A two-legged toy of 50 g walks without leaning, so for half of each stride this foot alone must hold it up. The weight acts near the toy's middle plane. The leg ends 25 mm below the hip in three tenons, 1.9 x 2.9 mm and 2.7 long. They stand 3.0, 6.6 and 10.2 mm ahead of the hip and 17.0 to 19.9 mm left of the middle plane. A child pushes the foot on by hand, and it must then stay on. The right foot, a mirror image, steps over the same ground half a stride later, and its hip is then up to 9 mm ahead or behind. The foot may be 50 mm long and reach 25 mm left of the middle. Floors are smooth, dry and sunlit. Make 200,000 a year.

To hold a weight in the middle plane from a leg 18 mm to the side, the foot must reach past the middle. A full plate would always meet the other foot. Two narrow rails leave gaps that the other foot's rails can pass through.

A side bar 42 mm long and 4 high carries the sockets. From its ends two rails, 5.4 mm wide and 2.8 high, run 9.3 mm past the middle plane. If one rail carried all 0.49 N at the middle, the bending moment at the bar would be 0.49 × 14.4 = 7 N mm. The flat top alone, 3 mm wide and 1.4 thick, would see 7 MPa.

The material is smoky ABS, injection moulded and parted at the sole. Away from the sockets, bar and rails are hollowed from below to 1.4 mm walls, so that they don't sink. Behind the sockets the hollow follows the bar's inner side, and so reaches 2 mm further in where the rear rail joins. A straight hollow would leave the bar's inner wall 3.4 mm thick there, and it would sink. This one leaves 1.4 mm, and 1.8 mm between the bar's hollow and the rail's, as at the front. Just ahead of the rail the bar is 2 mm narrower, and a hollow widened along its whole length would break through the side.

Six small crush ribs in the sockets grip the tenons with 0.14 mm of squeeze. The outer sockets grip one way and the middle one the other. Flared mouths help a child to find them.

The model, in CadQuery:

```python
"""Left foot.

X runs backward from the hip, Y to the right from the toy's middle plane, Z up from the floor, 29 mm below the hip.
The foot is drawn as the right one and mirrored at the end, so it lies on the -Y side.
"""

import math
import cadquery as cq

WALL = 1.4
DRAFT = 1
LEAD_IN = 0.3
CRUSH = 0.14
CRUSH_RIB_W = 0.3
TENONS, TENON_W, TENON_L, TENON_Z = (-10.2, -6.6, -3), 1.9, 2.7, (17, 19.9)  # plug into the foot
FOOT_X, FOOT_Y, FOOT_H, FOOT_BOSS_Y = (-17.5, 24.5), (16.4, 21.8), 4, 14.4
FOOT_BOSS_X = (-0.6, 16.6)
RAIL_W, RAIL_H, RAIL_REACH, RAIL_BEVEL = 5.5, 2.8, 9.4, 1.2


def polar(length, angle, start=(0, 0)):
    return (start[0] + length * math.cos(math.radians(angle)), start[1] + length * math.sin(math.radians(angle)))


def bearing(a, b):
    return math.degrees(math.atan2(b[1] - a[1], b[0] - a[0]))


def turned(points, angle, to=(0, 0)):
    """The outline turned about its origin, which then goes to another place."""
    return [polar(math.hypot(*p), bearing((0, 0), p) + angle, to) for p in points]


def oblong(x0, x1, y0, y1, radius=0):
    return [(x0, y0, radius), (x1, y0, radius), (x1, y1, radius), (x0, y1, radius)]


def outline(points, z=0, inset=0):
    """A wire with rounded corners at height z, set in by one amount."""
    count = len(points)
    spots = [cq.Vector(p[0], p[1], z) for p in points]
    ways = [(spots[(k + 1) % count] - spots[k]).normalized() for k in range(count)]
    sines = [ways[k - 1].cross(ways[k]).z for k in range(count)]
    spots = [spots[k] + (ways[k] - ways[k - 1]) * (inset / sines[k]) for k in range(count)]
    halves = [math.atan2(abs(sines[k]), ways[k - 1].dot(ways[k])) / 2 for k in range(count)]
    radii = [max(p[2] - inset * math.copysign(1, sines[k]), 0.2) if p[2:] and p[2] else 0 for k, p in enumerate(points)]
    runs = [r * math.tan(h) for r, h in zip(radii, halves)]
    fits = [min(1, 0.97 * (spots[(k + 1) % count] - spots[k]).Length / (runs[k] + runs[(k + 1) % count] or 1e-9)) for k in range(count)]
    runs = [runs[k] * min(fits[k - 1], fits[k]) for k in range(count)]
    edges = []
    for k in range(count):
        start, end, after = spots[k] - ways[k - 1] * runs[k], spots[k] + ways[k] * runs[k], (k + 1) % count
        if runs[k]:
            edges.append(cq.Edge.makeTangentArc(start, ways[k - 1], end))
        edges.append(cq.Edge.makeLine(end, spots[after] - ways[k] * runs[after]))
    return cq.Wire.assembleEdges(edges)


def lean(height, draft=DRAFT):
    return abs(height) * math.tan(math.radians(draft))


def pad(points, z0, z1, draft=DRAFT, inset=0, bevel=0):
    """An extrusion that narrows from z0 to z1 by its draft, with a bevel round its end."""
    levels = [(z0, inset), (z1 - math.copysign(bevel, z1 - z0), inset + lean(z1 - z0, draft))]
    if bevel:
        levels.append((z1, levels[1][1] + bevel))
    return cq.Workplane(obj=cq.Solid.makeLoft([outline(points, z, by) for z, by in levels], True))


def flare(points, z, inward):
    """The lead-in of a socket's mouth at z; inward is the way, along Z, that the socket runs. It runs on up the ends of the crush ribs."""
    return cq.Workplane(obj=cq.Solid.makeLoft([outline(points, z, -LEAD_IN), outline(points, z + inward * 2 * LEAD_IN, CRUSH)], True))


def ribbed(points, sides, play=0.02):
    """A socket for a pin of this outline, with crush ribs on some of its sides."""
    socket = []
    for k, (a, b) in enumerate(zip(points, points[1:] + points[:1])):
        half = math.dist(a[:2], b[:2]) / 2
        rib = [(half - CRUSH_RIB_W / 2, -play), (half - 0.04, CRUSH / 2), (half + 0.04, CRUSH / 2), (half + CRUSH_RIB_W / 2, -play)]
        socket += turned([(-play * math.tan(math.pi / len(points)), -play)] + rib * (k in sides), bearing(a, b), a[:2])
    return socket


(front, back), (inner, outer), (ankle, heel) = FOOT_X, FOOT_Y, FOOT_BOSS_X
bar = [(front, FOOT_BOSS_Y), (ankle - 1.6, FOOT_BOSS_Y), (ankle, inner), (heel, inner), (heel + 1.6, FOOT_BOSS_Y), (back, FOOT_BOSS_Y),
       (back, outer - 1), (back - 1, outer), (front + 1, outer), (front, outer - 1)]
body = pad(bar, 0, FOOT_H, bevel=0.5)
for x in (front, back - RAIL_W):
    rail = [(x, -RAIL_REACH, 1.4), (x + RAIL_W, -RAIL_REACH, 1.4), (x + RAIL_W, inner + 1), (x, inner + 1)]
    body = body.union(pad(rail, 0, RAIL_H, bevel=RAIL_BEVEL, inset=0.05))
    body = body.cut(pad(oblong(x, x + RAIL_W, -RAIL_REACH, FOOT_BOSS_Y + 1, 1.6), 0, RAIL_H - WALL, inset=WALL, bevel=0.5))

# Behind the sockets the hollow follows the bar's inner side, so that no lump is left at the rear rail
heel_room = [(ankle - 1, inner, 1.6), (heel, inner), (heel + 1.6, FOOT_BOSS_Y), (back, FOOT_BOSS_Y, 1.6), (back, outer, 1.6), (ankle - 1, outer, 1.6)]
body = body.cut(pad(heel_room, 0, FOOT_H - WALL, inset=WALL))
body = body.cut(pad(oblong(front, TENONS[0] - 0.8, FOOT_BOSS_Y, outer, 1.6), 0, FOOT_H - WALL, inset=WALL))

for x, ribs in zip(TENONS, ((0, 2), (1, 3), (0, 2))):  # the outer sockets grip across, the middle one along
    socket = oblong(x - TENON_W / 2, x + TENON_W / 2, *TENON_Z)
    body = body.cut(pad(ribbed(socket, ribs), FOOT_H - TENON_L - 0.2, FOOT_H, draft=0))
    body = body.cut(flare(socket, FOOT_H, -1))

result = body.mirror("XZ")
```
